We need the vacuum chamber of a carton gripper: it carries the suction cups and spreads the vacuum to all of them.

One side is closed by a flat back plate, 364 x 196 mm, which brings the air in at its middle. Its M4 screws stand at ±55 and ±165 mm along, ±93.5 across, and at ±177.5 on the long centre line. A 1.5 mm rubber gasket goes between and wants to be squeezed by a fifth.

The cups are 35 mm across with G1/4 stems, 9 mm of thread, and each has a flow limiter. No lip may reach beyond the back plate, because the gripper works against container walls. Fit as many as you can: a carton may offer only 200 x 200 mm and weigh 20 kg.

Working vacuum is 0.4 bar. The chamber hangs at the end of a robot arm, so stay below 3 kg. 80 a year.

Many cups on little area means close rows. A lip spreads when it is pressed on, so each gets at least 2.5 mm of room all round. Four rows of nine cups and a middle row of eight, all at 40.5 mm pitch, hold 44. The two rows on either side are also 40.5 mm apart, so 35 mm lips clear each other by 5.5 mm. The middle row is shifted by half a pitch and lies 37.5 mm from the next, which leaves 7.6 mm. The outermost lips stay 2.5 mm inside the edge. Seven staggered rows, 26 mm apart at 64 mm pitch, would hold only 38, and five rows of nine and eight in turn 43. Five full rows of nine would make 45, but with only 4 mm between lips. A 200 x 200 mm carton top that lies under all five rows gets at least 20 cups × 38.5 N, or 770 N, against 196 N of weight. The cups beside the carton stand open, and only their flow limiters keep the vacuum up.

The chamber is milled from solid 6061, which leaves no seams to leak and needs no tooling. It is 30 mm deep. The floor is 10 mm thick, just enough for the stems' 9 mm of thread. The walls are 11 mm, and the M4 threads stand in them.

A step 1.2 mm deep takes the 1.5 mm gasket. When the metal faces meet, the rubber is squeezed by exactly a fifth. The screws lie outside that step and can't leak. The piece weighs about 2.4 kg. Each end also has four M5 threads.

The model, in build123d:

```python
"""Suction box."""

import math
from build123d import *

def grid(us, vs):
    return [(u, v) for u in us for v in vs]


PITCH = {3: 0.5, 4: 0.7, 5: 0.8, 6: 1, 8: 1.25, 10: 1.5, 12: 1.75, 16: 2}
G14 = 13.16
GRIPPER = (364, 196)
GRIPPER_BOX = 30
GRIPPER_WALL = 11
GRIPPER_FLOOR = 10
REBATE_DEPTH = 1.2
REBATE_INSET = 7.5
GRIPPER_BOLTS = grid((-165, -55, 55, 165), (-93.5, 93.5)) + grid((-177.5, 177.5), [0])
GRIPPER_SIDE_HOLES = grid((-75, -25, 25, 75), [GRIPPER_BOX / 2])
CUP_PITCH = 40.5
CUP_ROWS = (-78, -37.5, 37.5, 78)  # nine cups each; the middle row has eight, shifted by half a pitch
CUPS = grid([(k - 4) * CUP_PITCH for k in range(9)], CUP_ROWS) + grid([(k - 3.5) * CUP_PITCH for k in range(8)], [0])
X, Y, Z = Vector(1, 0, 0), Vector(0, 1, 0), Vector(0, 0, 1)
AXES = {"x": X, "y": Y, "z": Z}
CUT = Mode.SUBTRACT


def across(axis, w):
    return {"x": Plane.YZ.offset(w), "y": Plane.XZ.offset(-w), "z": Plane.XY.offset(w)}[axis]


def discs(d, at=((0, 0),)):
    with BuildSketch() as sketch:
        with Locations(*at):
            Circle(d / 2)
    return sketch.sketch


def pads(width, height, radius=0, at=((0, 0),), turn=0):
    with BuildSketch() as sketch:
        with Locations(*at):
            if 2 * radius == height:
                SlotOverall(width, height, rotation=turn)
            elif radius:
                RectangleRounded(width, height, radius, rotation=turn)
            else:
                Rectangle(width, height, rotation=turn)
    return sketch.sketch


def prism(axis, sketch, w0, w1, mode=Mode.ADD):
    return extrude([across(axis, w0) * face for face in sketch.faces()], abs(w1 - w0), dir=AXES[axis] * math.copysign(1, w1 - w0), mode=mode)


def bore(axis, d, w0, w1, at=((0, 0),)):
    prism(axis, discs(d, at), w0, w1, CUT)


def tapped(axis, m, mouth, end, at=((0, 0),), mode=CUT):
    """Blind threads, drilled three pitches deeper."""
    prism(axis, discs(m, at), mouth, end, mode)
    prism(axis, discs(round(m - PITCH[m] + 0.01, 1), at), mouth, end + math.copysign(3 * PITCH[m], end - mouth), mode)


def gripper_outline(inset=0):
    return pads(GRIPPER[0] - 2 * inset, GRIPPER[1] - 2 * inset, 9)


with BuildPart() as part:
    prism("z", gripper_outline(), 0, GRIPPER_BOX)
    prism("z", gripper_outline(GRIPPER_WALL), 0, GRIPPER_BOX - GRIPPER_FLOOR, CUT)
    prism("z", gripper_outline(REBATE_INSET), 0, REBATE_DEPTH, CUT)
    bore("z", G14, GRIPPER_BOX - GRIPPER_FLOOR, GRIPPER_BOX, CUPS)
    tapped("z", 4, 0, 11, GRIPPER_BOLTS)
    for side in (-1, 1):
        tapped("x", 5, side * GRIPPER[0] / 2, side * (GRIPPER[0] / 2 - 5), GRIPPER_SIDE_HOLES)

result = part.part
```
